Where a plate reader's chamber hood, 218 mm wide and 103 mm high inside, ends 0.3 mm short of the front wall, the joint must be closed against light, and the wall insulated at 40 °C inside. At the foot the hood's sides turn outward round a 4 mm radius, and there, up to 6 mm high, they are cut back to 3 mm from the wall. In mm from the middle of the wall's foot, the wall has a 124.6 x 24 port centred 26.5 to the left and 49 up, through which a drawer 118 wide runs, with a lug that reaches 91.5 to the left and comes to rest against the wall. A belt idler 16 in diameter turns between 87 and 96 to the right, its axis 38.5 up and 11 behind the wall, and the drawer's bed begins 5 behind it. Yearly need: 1,000.

This piece insulates the front wall and seals the end of the hood. It is black foam, 5 mm thick, which just fills the space ahead of the drawer's bed, and is cut with a steel-rule die.

At 221 x 104.5 mm it is 1.5 mm larger than the hood's inside on the left, right and top, so the hood squeezes its edge. A steel-rule die holds foam of this size to about 1 mm. With only 0.3 mm over, a piece could come out 217.6 mm wide and leave a gap in the 218 mm hood; with 1.5 mm over, the smallest is 220 x 103.5 mm and is still squeezed on all three sides.

At the foot, light can also enter where the hood's sides are cut back. A piece that ended in line with those sides would let it pass under their bends, through an opening of up to 4 x 4 mm on each side. The foot of this one therefore runs out at 45° to 4 mm beyond the hood's sides, 226 mm wide in all. Behind the 3 mm cut-back, the last 2 mm of the foam's thickness lie under the bends, which squeeze it by up to 1.2 mm when the hood is screwed down, and by 0.8 mm if the foot is cut 1 mm too narrow.

The window for the drawer is 138.6 x 30 mm, 7 mm wider than the port on each side. A window of the port's own width would end 88.8 mm to the left, and the lug would run into foam before it met the wall; this one clears the lug by 4.3 mm.

The idler comes within 11 - 8 = 3 mm of the wall, which is inside the foam's thickness. A second window, 18 x 22 mm, gives it 3 mm above and below. The narrowest web, beside that window, is 10 mm.

CAD program (build123d, mm):

```python
"""Front lining, seen from the front. x = 0 is the middle of the wall, whose foot lies at y = 22; the face at z = 5 lies on the wall."""

from build123d import *

def span(size, middle=0):
    return middle - size / 2, middle + size / 2


SHEET = 2
BEND_R = 2  # inner radius of the hood's bends
SQUEEZE = 1.5  # over the hood's inside; the die may err by 1
FOOT_H = 20
FLOOR = FOOT_H + SHEET
CHAMBER_X = 109
DECK = 127
PORT_X = -26.5
PORT_Z = 71
PORT_W = 124.6
PORT_H = 24
BELT_X = 91.5
BELT_Z = 60.5
LINING = 5
LINING_R = 2
UP = (0, 0, 1)
CUT, LOW = Mode.SUBTRACT, (Align.CENTER, Align.CENTER, Align.MIN)


def aim(place, way):
    """A place whose z axis points the given way."""
    return Plane(place, z_dir=way).location


def bore(places, way, d, depth, mode=CUT):
    """Round holes, or pegs, that start at places and run the given way."""
    with Locations(*[aim(p, way) for p in places]):
        Cylinder(d / 2, depth, align=LOW, mode=mode)


def foam(x, y, windows=(), holes=(), thickness=LINING):
    """A sheet between limits, less windows between limits and holes of (x, y, diameter)."""
    with BuildPart() as piece:
        with BuildSketch() as sheet:
            for k, (u, v) in enumerate([(x, y), *windows]):
                with Locations((sum(u) / 2, sum(v) / 2)):
                    Rectangle(u[1] - u[0], v[1] - v[0], mode=CUT if k else Mode.ADD)
            fillet(sheet.vertices(), LINING_R)
        extrude(amount=thickness)
        for u, v, d in holes:
            bore([(u, v, 0)], UP, d, thickness)
    return piece.part


windows = [(span(PORT_W + 14, PORT_X), span(PORT_H + 6, PORT_Z)), (span(18, BELT_X), span(22, BELT_Z))]

bend = SHEET + BEND_R

with BuildPart() as lining:
    add(foam(span(2 * (CHAMBER_X + SQUEEZE)), (FLOOR, DECK - SHEET + SQUEEZE), windows))
    with BuildSketch():  # the foot runs out under the hood's bends and keeps light out there
        Polygon((-CHAMBER_X - bend, FLOOR), (CHAMBER_X + bend, FLOOR), (CHAMBER_X, FLOOR + bend), (-CHAMBER_X, FLOOR + bend), align=None)
    extrude(amount=LINING)

result = lining.part
```
